Design the upright back panel of a plug-in motor starter unit in a control cabinet, which carries the devices and earths the metal parts; 3,000 a year. In mm right and up from the unit's lower left corner, M5 screws from the front hold two trays (14/341, 17/273), breaker brackets (57/107, 125/246), a transformer (152/262, 207/233), a terminal rail (335, 169.5/244.5), an earth strip (208.5/221.5, 276), an earth wire (299, 164) and the starter (164, 29; 231, 119; 323, 85; 323, 33). The tips of six M4 screws inside the starter (188/234, 27.8/100.2; 270, 100.4; 258, 27.6) reach up to 1.5 mm behind the panel's front face. The trays, 355 wide with outer faces at 0 and 290, hook 2 mm lips behind the panel; a 300 N pull on them passes to the bus connector, which M6 screws hold from behind (127/297, 61), and its leads come forward through a grommet for a 29 mm hole (150, 266), past an M4 tie anchor (162, 194).

The panel ties trays, devices and connector together, and has to take 21 M5 screws from the front. It is 2 mm DC01 sheet, turret-punched and bent; this soft grade lets thread collars be drawn out of it. The sheet alone would give an M5 screw 2 / 0.8 = 2.5 turns. Collars 1.8 mm high on the back make it 3.8 / 0.8 = 4.75.

Two 8.7 mm holes take M6 clinch nuts from the front, so a pull on the connector draws the nuts onto the sheet. Both sides are bent back, to 23 mm behind the front face, which stiffens the tall edges. The top and bottom edges are cut back 5 mm between the sides. That clears the tray's 2 mm sheet and the inside of its bend, so the lips can pass behind.

The panel is painted against rust. Its threads are masked, so that the screws can earth the trays and brackets. So is the earth strip's seat on the front face, 25 mm wide from 269 mm up to the top edge, because the strip earths the panel itself.

The model, in build123d:

```python
"""Back plate."""

import math
from build123d import *

def four(u, v):
    return [(-u, -v), (u, -v), (-u, v), (u, v)]


SHEET = 2
CLEAR = {2.9: 3.2, 3: 3.4, 3.5: 3.8, 4: 4.5, 5: 5.5, 6: 6.6}  # clearance holes
COLLAR_H = {3: 1, 4: 1.5, 5: 1.8}  # tapped collars drawn out of the sheet
CLINCH_HOLE = {4: 5.4, 6: 8.7}
HEIGHT, WIDTH = 290, 355
BACK_FLANGE, BACK_NOTCH = 23, 5
CORNER_SCREW = (14, 17)
STANDOFF_Z = 107.5
STANDOFF_PITCH = 121
STANDOFF_SCREW_H = 17.5
STANDOFF_SCREW_Y = (57, 107)
GROMMET_AT = (150, 266)
GROMMET_HOLE = 29
EARTH_AT = (299, 164)
WIPER_AT = (215, 276)
WIPER_PITCH = 13
WIPER_SCREWS = [(WIPER_AT[0] + way * WIPER_PITCH / 2, WIPER_AT[1]) for way in (-1, 1)]
TIE_AT = (GROMMET_AT[0], 194)
TIE_FOOT = 12
TIE_SCREW = (TIE_AT[0] + TIE_FOOT, TIE_AT[1])
SPARE_HOLES = [(11, 240), (11, 127), (36, 84), (55, 67), (55, 53), (36, 13), (99, 13), (298, 247)]
FLANGE_HOLE_X, FLANGE_HOLES_Z, FLANGE_SLOT_Z = -12.5, (45, 246), (77, 86)
CORNER_SCREWS = [(y, z) for z in (CORNER_SCREW[1], HEIGHT - CORNER_SCREW[1]) for y in (CORNER_SCREW[0], WIDTH - CORNER_SCREW[0])]
STANDOFF_SCREWS = [(y, STANDOFF_Z + STANDOFF_SCREW_H + up) for up in (0, STANDOFF_PITCH) for y in STANDOFF_SCREW_Y]
STAB_AT = (212, 70)
STAB_SCREWS = [(-85, -9), (85, -9)]
STAB_NUTS = [(STAB_AT[0] - x, STAB_AT[1] + y) for x, y in STAB_SCREWS]
STARTER_AT = (211, 64)
STARTER_SCREWS = [(-47, -35), (20, 55), (112, 21), (112, -31)]
TIE_SCREWS = four(23, 36.2)
RELAY_SCREWS = [(59, 36.4), (47, -36.4)]
TRAFO_AT = (207, 220)
TRAFO_SCREWS = four(55, 13)
RAIL_AT = (335, 207)
RAIL_SCREWS = [(0, -37.5), (0, 37.5)]


def outline(*corners):
    """A polygon; a corner (u, v, radius) is rounded."""
    if sum(a[0] * b[1] - a[1] * b[0] for a, b in zip(corners, corners[1:] + corners[:1])) < 0:
        corners = corners[::-1]
    with BuildSketch() as sketch:
        Polygon(*[corner[:2] for corner in corners], align=None)
        for u, v, *radius in corners:
            if radius and radius[0]:
                fillet(sketch.vertices().sort_by_distance((u, v, 0))[0], radius[0])
    return sketch.sketch


def rect(u0, u1, v0, v1, radius=0):
    return outline((u0, v0, radius), (u1, v0, radius), (u1, v1, radius), (u0, v1, radius))


def discs(d, *centres):
    with BuildSketch() as sketch:
        with Locations(*(centres or [(0, 0)])):
            Circle(d / 2)
    return sketch.sketch


def slot(width, start, end):
    way = Vector(end) - Vector(start)
    with BuildSketch() as sketch:
        with Locations(Vector(start) + way / 2):
            SlotCenterToCenter(way.length, width, rotation=math.degrees(math.atan2(way.Y, way.X)))
    return sketch.sketch


def folded(thickness, *path, radius=None):
    """The section of a bent strip, from the corners of its middle line; a corner (u, v, radius) has an inner radius of its own."""
    points, radii = [Vector(p[:2]) for p in path], [p[2] if p[2:] else radius or thickness for p in path]
    ways = [(b - a).normalized() for a, b in zip(points, points[1:])]
    left, right = [], []
    for point, inner, before, after in zip(points, radii, ways[:1] + ways, ways + ways[-1:]):
        mitre = Vector(-before.Y - after.Y, before.X + after.X) * (thickness / 2 / (1 + before.dot(after)))
        turn = before.cross(after).Z
        for side, sign in ((left, 1), (right, -1)):
            corner = point + mitre * sign
            side.append((corner.X, corner.Y, 0 if abs(turn) < 1e-6 else inner + thickness * (turn * sign < 0)))
    return outline(*left, *reversed(right))


def pad(sketch, start, end, on=Plane.XY, draft=0, mode=Mode.ADD):
    """Extrudes a sketch between two coordinates of the axis square to its plane; draft narrows it toward the end."""
    if on == Plane.XZ:
        start, end = -start, -end
    prism = extrude(sketch, abs(end - start), taper=draft, mode=Mode.PRIVATE)
    add(on.offset(start).location * (prism if end > start else prism.mirror(Plane.XY)), mode=mode)


def cut(sketch, start, end, on=Plane.XY, draft=0):
    pad(sketch, start, end, on, draft, Mode.SUBTRACT)


def tapped_collars(d, spots, back, face, on=Plane.XY):
    """Threads through a sheet and through the collars that stand on its face."""
    top = face + math.copysign(COLLAR_H[d], face - back)
    pad(discs(d + abs(face - back), *spots), face, top, on)
    cut(discs(d, *spots), back, top, on)


half = SHEET / 2
tapped = [*CORNER_SCREWS, *STANDOFF_SCREWS, *WIPER_SCREWS, EARTH_AT]
for (y, z), screws in ((STARTER_AT, STARTER_SCREWS), (TRAFO_AT, TRAFO_SCREWS), (RAIL_AT, RAIL_SCREWS)):
    tapped += [(y + u, z + v) for u, v in screws]
with BuildPart() as plate:
    pad(folded(SHEET, (-BACK_FLANGE, half), (-half, half), (-half, WIDTH - half), (-BACK_FLANGE, WIDTH - half)), 0, HEIGHT)
    for edge in (0, HEIGHT):
        cut(rect(8, WIDTH - 8, edge - BACK_NOTCH, edge + BACK_NOTCH), -SHEET, 0, Plane.YZ)
    tapped_collars(5, tapped, 0, -SHEET, Plane.YZ)
    cut(discs(CLINCH_HOLE[6], *STAB_NUTS), -SHEET, 0, Plane.YZ)
    cut(discs(CLINCH_HOLE[4], TIE_SCREW), -SHEET, 0, Plane.YZ)
    cut(discs(4.5, *SPARE_HOLES), -SHEET, 0, Plane.YZ)
    cut(discs(CLEAR[5], *[(STARTER_AT[0] + u, STARTER_AT[1] + v) for u, v in TIE_SCREWS + RELAY_SCREWS]), -SHEET, 0, Plane.YZ)  # for the tips of the starter's screws
    cut(discs(GROMMET_HOLE, GROMMET_AT), -SHEET, 0, Plane.YZ)
    cut(discs(6.5, *[(FLANGE_HOLE_X, z) for z in FLANGE_HOLES_Z]), WIDTH - SHEET, WIDTH, Plane.XZ)
    cut(slot(3.5, *[(FLANGE_HOLE_X, z) for z in FLANGE_SLOT_Z]), WIDTH - SHEET, WIDTH, Plane.XZ)
    cut(discs(6.5, (FLANGE_HOLE_X, FLANGE_HOLES_Z[1])), 0, SHEET, Plane.XZ)

result = plate.part
```
